In a robot's hand, two parallel shafts 100 mm apart must turn the same way at the same speed. This gear sits midway between them and passes the motion on.

- Datum: the floor of the gear room.
- Both shafts carry gears of module 2 with 21 straight teeth, from 1 to 12 mm above the floor.
- It runs on one ball bearing, 12 × 28 × 7, at 2.5 to 9.5 mm above the floor. The bearing's inner ring is fixed on a stud.
- The room is 66 mm across, and its cover lies 13.8 above the floor.
- Each mesh passes up to 11 N m, measured at the 21-tooth gears, which run at up to 4400 rpm in both directions, in grease.
- The gear must not wander along the stud.
- Yearly number: 300.

Centres of 50 mm with module 2 and 21 teeth leave 29 teeth here. The tips lie on 62 mm, inside the 66 mm room.

Each mesh pushes with 11 / 0.021 = 524 N. The two pushes add up on an idler, so the bearing carries about 1.05 kN. That load stands still while the outer ring turns under it, and a loose ring would creep in its seat. The bore is therefore 0.02 mm under the bearing.

A press fit alone should not locate the gear, so the bearing lies between a 1.5 mm shoulder with a 25 mm opening and a retaining ring. The ring's groove leaves 1.7 mm of metal beyond it. The gear is 11.5 wide, which covers the mates' 11 mm and clears floor and cover by at least 1 mm.

Every tooth is loaded on both flanks in each turn, so I use 16MnCr5: turned, hobbed, case-hardened, then ground in the seat and on the flanks.

The model, in CadQuery:

```python
"""Idler gear. z = 0 is its lower face, 1 mm above the floor of the gear room; z points to the cover."""

from math import acos, cos, pi, radians, sin, tan
import cadquery as cq


def evenly(count, first=0):
    return tuple(first + 360 * k / count for k in range(count))


LEAD_IN = 0.5
SMALL_LEAD_IN = 0.3
B16001_D, B16001_WIDE = 28, 7
UNDER_N6 = 0.02
IDLER_SEAT = B16001_D - UNDER_N6
BORE_CLIP_28_GROOVE, BORE_CLIP_28_SLOT = 29.4, 1.3  # retaining ring groove
MODULE, IDLER_TEETH = 2, 29
BACKLASH = 0.05


def tip_d(module, teeth):
    return module * (teeth + 2)


IDLER_WIDE, IDLER_BEARING_Z = 11.5, 1.5
IDLER_CLIP_Z = IDLER_BEARING_Z + B16001_WIDE
IDLER_BORE = 25


def polar(radius, angle):
    return radius * cos(angle), radius * sin(angle)


def turned_blank():
    """Revolves the half section (radius, z), with its chamfers and clip groove."""
    outer, seat, bore = tip_d(MODULE, IDLER_TEETH) / 2, IDLER_SEAT / 2, IDLER_BORE / 2
    groove, groove_top = BORE_CLIP_28_GROOVE / 2, IDLER_CLIP_Z + BORE_CLIP_28_SLOT
    points = [
        (bore + SMALL_LEAD_IN, 0),
        (outer - LEAD_IN, 0),
        (outer, LEAD_IN),
        (outer, IDLER_WIDE - LEAD_IN),
        (outer - LEAD_IN, IDLER_WIDE),
        (seat + LEAD_IN, IDLER_WIDE),
        (seat, IDLER_WIDE - LEAD_IN),
        (seat, groove_top),
        (groove, groove_top),
        (groove, IDLER_CLIP_Z),
        (seat, IDLER_CLIP_Z),
        (seat, IDLER_BEARING_Z),
        (bore + SMALL_LEAD_IN, IDLER_BEARING_Z),
        (bore, IDLER_BEARING_Z - SMALL_LEAD_IN),
        (bore, SMALL_LEAD_IN),
    ]
    return cq.Workplane("XZ").polyline(points).close().revolve(360, (0, 0), (0, 1))


def half_tooth(module, teeth, radius):
    """Half the angle that an involute tooth of 20 degrees fills at a radius."""
    pressure = radians(20)
    there = acos(min(1, module * teeth / 2 * cos(pressure) / radius))
    return (pi / 2 - BACKLASH / module) / teeth + tan(pressure) - pressure - tan(there) + there


def toothed_prism(module, teeth, start, end):
    """Teeth all round, with a tooth on +x."""
    pitch_r = module * teeth / 2
    root, tip = pitch_r - 1.25 * module, pitch_r + module + 0.2
    foot = pitch_r * cos(radians(20))
    middle_r = (foot + tip) / 2
    at_foot, at_middle, at_tip = (half_tooth(module, teeth, r) for r in (foot, middle_r, tip))

    outline = cq.Workplane("XY", origin=(0, 0, start - 0.1))
    outline = outline.moveTo(*polar(root, at_foot - 2 * pi / teeth))
    for middle in map(radians, evenly(teeth)):
        outline = (
            outline.lineTo(*polar(root, middle - at_foot))
            .lineTo(*polar(foot, middle - at_foot))
            .threePointArc(polar(middle_r, middle - at_middle), polar(tip, middle - at_tip))
            .lineTo(*polar(tip, middle + at_tip))
            .threePointArc(polar(middle_r, middle + at_middle), polar(foot, middle + at_foot))
            .lineTo(*polar(root, middle + at_foot))
        )
    return outline.close().extrude(end - start + 0.2)


result = turned_blank().intersect(toothed_prism(MODULE, IDLER_TEETH, 0, IDLER_WIDE))
```
